Outer skin for the left side of an enclosed robot cell, with a window so that people can watch. y is measured from the cabinet's front, z from the floor.
- It lies on a welded frame of 40 mm steel tubes: uprights at y 72 to 112 and 1058 to 1098, rails at z 915 to 955 and 1850 to 1890. Below the middle rail it also lies on a stile at y 495 to 535 and on a base beam at z 113 to 233.
- Corner posts end it at y = 72 and 1098, the roof at z = 1948. It ends level with the posts' feet at z = 100.
- The glass stands inside, with corners at (114, 957), (660, 957), (1056, 1797), (1056, 1848) and (114, 1848). A thin flat frame inside the wall hides its edge, and must overlap the wall by 7 mm round the opening, between the tubes. The glass is taped to that frame and clipped to the rails.
- People may lean on it. Needed: 100 a year.

This is one flat sheet: 1.5 mm DC01, laser-cut, welded to the tubes and powder coated with the frame. The tubes give the stiffness, so folds along them would add nothing. Only the window's slanting edge has no tube close by: about a third of the way up it stands 290 mm from the nearest one, and when someone leans there, the glass behind it takes part of the load.

The sheet is 1025 × 1848 mm, 0.5 mm short of each post, so that the posts can be screwed on beside it after coating. It weighs about 1.27 m² × 1.5 × 7.85 = 15 kg.

The window follows the glass, with its slanting rear edge. It starts 8 mm from the front upright, which leaves the inner frame its 7 mm overlap and 1 mm to spare. It ends 12 mm below the top rail and begins 30 mm above the middle one. Three corners have a 10 mm radius and the blunt one at the bottom 70. The part below the middle rail stays closed and hides the machinery.

The model, in FreeCAD:

```python
"""Left wall."""

import FreeCAD as App
import Part
from FreeCAD import Vector

DEPTH = 1170
TOP = 1948
POST = 72
CEILING = 1850
SKIN = 1.5
TUBE = 40
BACK = DEPTH - POST
POST_FOOT = 100
SIDE_WINDOW = [(POST + TUBE + 8, 985, 10), (650, 985, 70), (BACK - TUBE - 6, CEILING - 12, 10), (POST + TUBE + 8, CEILING - 12, 10)]

wall = Part.makeBox(SKIN, BACK - POST - 1, TOP - POST_FOOT, Vector(0, POST + 0.5, POST_FOOT))

points = [Vector(0, y, z) for y, z, r in SIDE_WINDOW]
window = Part.Face(Part.makePolygon(points + points[:1])).extrude(Vector(SKIN, 0, 0))
for y, z, r in SIDE_WINDOW:
    middle = Vector(SKIN / 2, y, z)
    corner = [e for e in window.Edges if e.CenterOfMass.distanceToPoint(middle) < 0.01]
    window = window.makeFillet(r, corner)

result = wall.cut(window)
Part.show(result)
```
